This gear turns a robot's load plate through an internal ring gear of module 3 with 162 teeth, and should run at about five times the plate's speed. From the reducer's mounting face (z = 0) its 25 mm shaft has a shoulder at z = 5 and ends at z = 34 with an M8 thread; an 8 x 7 x 28 mm key stands 3 mm out of it. The ring's teeth span z = 18 to 44, the plate passes over at z = 44, and below z = 15 the gear must pass through a 70 mm hole; the reducer can be set at the centre distance that the gear needs. The plate takes up to 500 N m in both directions, in a dry hall, and 300 gears are needed a year.

With 33 teeth the ratio is 162 / 33 = 4.9, at a centre distance of 3 x (162 - 33) / 2 = 193.5 mm. The peak reaches the gear as 500 x 33 / 162 = 102 N m, or 2.06 kN at the teeth.

I make it from 42CrMo4: turned, hobbed and broached, with induction-hardened teeth and a ground bore. The teeth are 24 mm wide, from z = 18 to 42, so they mesh over their full width and stay 2 mm under the plate. They are 0.15 mm thinner than nominal for backlash.

A 42 mm hub, 13 mm long, reaches down through the hole to the shaft's shoulder. The key bears 8.2 kN on 28 x 3 mm, 97 MPa. The keyway is broached to 8 P9, 7.949 to 7.985 mm, which is tight on the 8 mm key; a free fit, from 8.04 mm up, would leave the key at least 0.04 mm of play to knock in whenever the torque reverses. The gear is therefore drawn on over the key, by a nut on a stud in the shaft's M8 thread. A recess 36 mm wide and 7.5 mm deep sinks the end screw and its washer. Its floor lies 0.5 mm beyond the shaft's end, so the screw clamps the gear and not the shaft.

The part in build123d (millimetres):

```python
"""Pinion; z = 0 is the hub's end on the shaft's shoulder, 5 above the reducer's mounting face."""

import math
from collections import namedtuple
from build123d import *

Reducer = namedtuple("Reducer", "size length neck pilot pcd screw shaft reach thread")
TURN_GEAR = Reducer(80, 103, 58, 70, 85, 6, 25, 34, 8)
PINION_KEYWAY_W = 7.967  # the middle of 8 P9, tight on the key because the torque reverses
PINION_KEYWAY_TO = 15.8
MODULE = 3
PINION_TEETH = 33
BACKLASH = 0.15
PINION_W, PINION_HUB, PINION_HUB_L, PINION_RECESS, PINION_SINK = 24, 42, 13, 36, 7.5
UP = (0, 0, 1)
SIDES = (-1, 1)  # the two flanks of a tooth
ABOVE, BELOW = (Align.CENTER, Align.CENTER, Align.MIN), (Align.CENTER, Align.CENTER, Align.MAX)


def drill(places, d, depth):
    """Holes in the piece at hand, each down the z axis of its place."""
    with Locations(*places):
        Cylinder(d / 2, depth, align=BELOW, mode=Mode.SUBTRACT)


def gear(teeth, inner, outer, thinner):
    """An involute wheel of 20 degrees between those radii, with a tooth on +x."""
    pitch, base = MODULE * teeth / 2, MODULE * teeth / 2 * math.cos(math.radians(20))
    involute = lambda r: math.tan(a := math.acos(min(base / r, 1))) - a
    half = lambda r: (math.pi * MODULE / 2 - thinner) / (2 * pitch) + involute(pitch) - involute(r)
    radii = [max(inner, base), (max(inner, base) + outer) / 2, outer]
    spot = lambda r, side, tooth=0: (r * math.cos(a := 2 * math.pi * tooth / teeth + side * half(r)), r * math.sin(a))
    with BuildLine() as tooth:
        for side in SIDES:
            ThreePointArc(*[spot(r, side) for r in radii])
            if inner < base:
                Line(spot(inner, side), spot(base, side))
        RadiusArc(spot(outer, -1), spot(outer, 1), -outer)
        RadiusArc(spot(inner, 1), spot(inner, -1, 1), -inner)
    return Face(Wire([edge.rotate(Axis.Z, 360 * k / teeth) for k in range(teeth) for edge in tooth.edges()]))


PINION_L = PINION_HUB_L + PINION_W
PINION_TIP = MODULE * (PINION_TEETH + 2) / 2

with BuildPart() as pinion:
    extrude(Plane.XY.offset(PINION_HUB_L) * gear(PINION_TEETH, PINION_TIP - 2.25 * MODULE, PINION_TIP, BACKLASH), amount=PINION_W, dir=UP)
    Cylinder(PINION_HUB / 2, PINION_HUB_L, align=ABOVE)
    drill([Pos(0, 0, PINION_L)], TURN_GEAR.shaft, PINION_L)
    drill([Pos(0, 0, PINION_L)], PINION_RECESS, PINION_SINK)
    with Locations((PINION_KEYWAY_TO / 2, 0)):
        Box(PINION_KEYWAY_TO, PINION_KEYWAY_W, PINION_L, align=ABOVE, mode=Mode.SUBTRACT)

result = pinion.part
```
